This is the front cover of a robot's lift column: it hides rails and cables, and people will lean a hand on it. Datum: column foot, z = 0 at its underside, x = 0 in the middle.

- Foot plate: 215 mm wide, front at y = -164.5, corners R17.5, 15 mm high. M4 threads in both sides at y = -135 and -75, z = 7.5.
- Top plate: a groove 2.2 mm wide follows the same outline, open at z = 1,425, with its floor at 1,428.
- Rear cover: begins at y = -47.8.
- Two 10 mm blades at x = ±75 carry the chest out through the cover. With the leads below them they sweep from z = 244 to 1,355, and up to 20 mm further at a hard stop.
- A 30 × 15 mm tube will be bonded up the middle of the back.
- A rubber strip, 29 mm wide and 1 mm thick, will be bonded flat on the back behind each blade's opening, to hide the rails. Its slit leaves the blade 11 mm.

The lift's moving parts stay at least 8 mm behind its front and 1 mm inside its sides. 100 a year.

The spine behind it carries the loads, so the cover can be thin. I laser-cut it from 1.5 mm 5052-H32, which bends without cracking, and powder-coat it white.

It is a U, 218 mm wide, with 19 mm outer corners and sides that run back to y = -48.2. Its inside lies on the foot plate, where two M4 screws a side hold it. At 1,427 mm long, its upper edge stands 2 mm deep in the top groove and needs no screws there; 1 mm remains for length errors.

Two slots, 17 mm wide, run from z = 176 to 1,382. They leave 3.5 mm beside each blade and clear the sweep with its overrun. Outside each slot 6.5 mm stay flat before the bend, so the bending doesn't distort the slot's edge.

The rails are not hidden yet. They are 20 mm wide and lie straight behind the slots, and the rubber's slit stays 11 mm open above and below each blade. Brush strips must take the rubber's place, at most 5 mm thick and bonded to the same 6 mm of flat sheet on both sides of each slot. Their bristles, 8.5 mm long from the slot's edge, meet in the middle and let blade and leads pass. The model still lacks both the brush strips and the bonded tube.

The strip between the slots is 133 mm wide and held only at its ends. It relies on the bonded tube against a leaning hand. A seam line, 1 mm wide and 0.3 mm deep, is engraved below it. About 0.08 mm of powder on each wall leaves 0.84 mm of its width open. A line only 0.3 mm wide would keep at most 0.14 mm, which the melting powder mostly fills.

CAD program (build123d, mm):

```python
"""Column front."""

import math
from build123d import *

CLEAR = {2: 2.4, 2.5: 2.9, 3: 3.4, 4: 4.5, 5: 5.5, 6: 6.6, 8: 9}  # ISO 273
COLUMN_W = 218
COLUMN_FRONT = -166
COLUMN_TOP = 1678
COLUMN_R = 19
COVER_T, COVER_SEAM = 1.5, -48
SLOT_X = 75
SLOT_W = 17
SLOT_Z = (424, 1630)
TONGUE_Z, TONGUE_R, TONGUE_LINE = 378, 44, (1, 0.3)  # the seam that ends the strip between the slots is engraved; its width, which powder can't fill, and depth
FOOT_PLATE_T = 15
COVER_SCREWS = (-135, -75, -38)
DECK_Z = 242
DECK_T = 6
UP = (0, 0, 1)
BACK = (0, 1, 0)
CUT = Mode.SUBTRACT


def at(x, y, z, out=UP):
    """A place on a face, with z pointing out of it."""
    return Location(Plane((x, y, z), z_dir=out))


def outline(points, plane=Plane.XY, cut=fillet):
    """A sketch through corners (u, v) or (u, v, radius)."""
    with BuildSketch(plane) as sketch:
        with BuildLine():
            Polyline(*[p[:2] for p in points], close=True)
        make_face()
        for u, v, size in (p for p in points if len(p) == 3):
            cut(sketch.vertices().sort_by_distance((u, v, 0))[0], size)
    return sketch.sketch


def half_section(profile):
    """The sketch of a turned piece, from corners (diameter, z) or (diameter, z, chamfer)."""
    return outline([(d / 2, *rest) for d, *rest in profile], Plane.XZ, chamfer)


def rounded(width, height, radius=0, plane=Plane.XY, centre=(0, 0)):
    """The sketch of a rectangle; with the full radius, of a slot."""
    with BuildSketch(plane) as sketch, Locations(centre):
        if 2 * radius == min(width, height):
            SlotOverall(max(width, height), 2 * radius, rotation=90 * (height > width))
        elif radius:
            RectangleRounded(width, height, radius)
        else:
            Rectangle(width, height)
    return sketch.sketch


def facing(y):
    """The plane at y with axes x and z; it extrudes toward the front."""
    return Plane.XZ.offset(-y)


def bore(places, profile):
    """Cuts a round hole of steps (diameter, depth) at each place."""
    with BuildPart(mode=Mode.PRIVATE) as tool:
        revolve(half_section(list(dict.fromkeys([(0, -profile[0][1]), *[(d, -z) for d, z in profile], (0, -profile[-1][1])]))), Axis.Z)
    add([place * tool.part.solid() for place in places], mode=CUT)


def drilled(places, d, depth):
    bore(places, [(d, 0), (d, depth)])


def strip(path, thickness, radius, plane=Plane.XY):
    """The sketch of a bent strip that lies left of a path with square corners; radius is the inside one."""
    points = [Vector(p) for p in path]
    ways = [(b - a).normalized() for a, b in zip(points, points[1:])]
    left = [Vector(-w.Y, w.X) * thickness for w in ways]
    near, far = [path[0]], [tuple(points[0] + left[0])[:2]]
    for k in range(1, len(ways)):
        turns_left = ways[k - 1].cross(ways[k]).Z > 0
        near.append((*path[k], radius + thickness * turns_left))
        far.append((*tuple(points[k] + left[k - 1] + left[k])[:2], radius + thickness * (not turns_left)))
    return outline([*near, path[-1], tuple(points[-1] + left[-1])[:2], *reversed(far)], plane)


DECK_TOP = DECK_Z + DECK_T


def cover_holes(spots, inset=0):
    return [at(s * (COLUMN_W / 2 - inset), y, FOOT_PLATE_T / 2, (s, 0, 0)) for s in (1, -1) for y in spots]


def column_cover(edge, wall):
    half = math.copysign(COLUMN_W / 2, wall - edge)
    with BuildPart() as cover:
        extrude(strip([(half, edge), (half, wall), (-half, wall), (-half, edge)], COVER_T, COLUMN_R - COVER_T), COLUMN_TOP - 3 - DECK_TOP, UP)
    return cover.part


def tongue_seam():
    half, top, bottom = SLOT_X - SLOT_W / 2 + 2, SLOT_Z[0] + 1 - DECK_TOP, TONGUE_Z - DECK_TOP
    with BuildLine(mode=Mode.PRIVATE) as seam:
        FilletPolyline((-half, top), (-half, bottom), (half, bottom), (half, top), radius=TONGUE_R)
    return seam.line


low, high = SLOT_Z
with BuildPart() as cover:
    add(column_cover(COVER_SEAM - 0.2, COLUMN_FRONT))
    for side in (1, -1):
        extrude(rounded(SLOT_W, high - low, 1, facing(COLUMN_FRONT), (side * SLOT_X, (low + high) / 2 - DECK_TOP)), -COVER_T, mode=CUT)
    with BuildSketch(facing(COLUMN_FRONT)):
        trace(tongue_seam(), TONGUE_LINE[0])
    extrude(amount=TONGUE_LINE[1], dir=BACK, mode=CUT)
    drilled(cover_holes(COVER_SCREWS[:2]), CLEAR[4], COVER_T)

result = cover.part
```
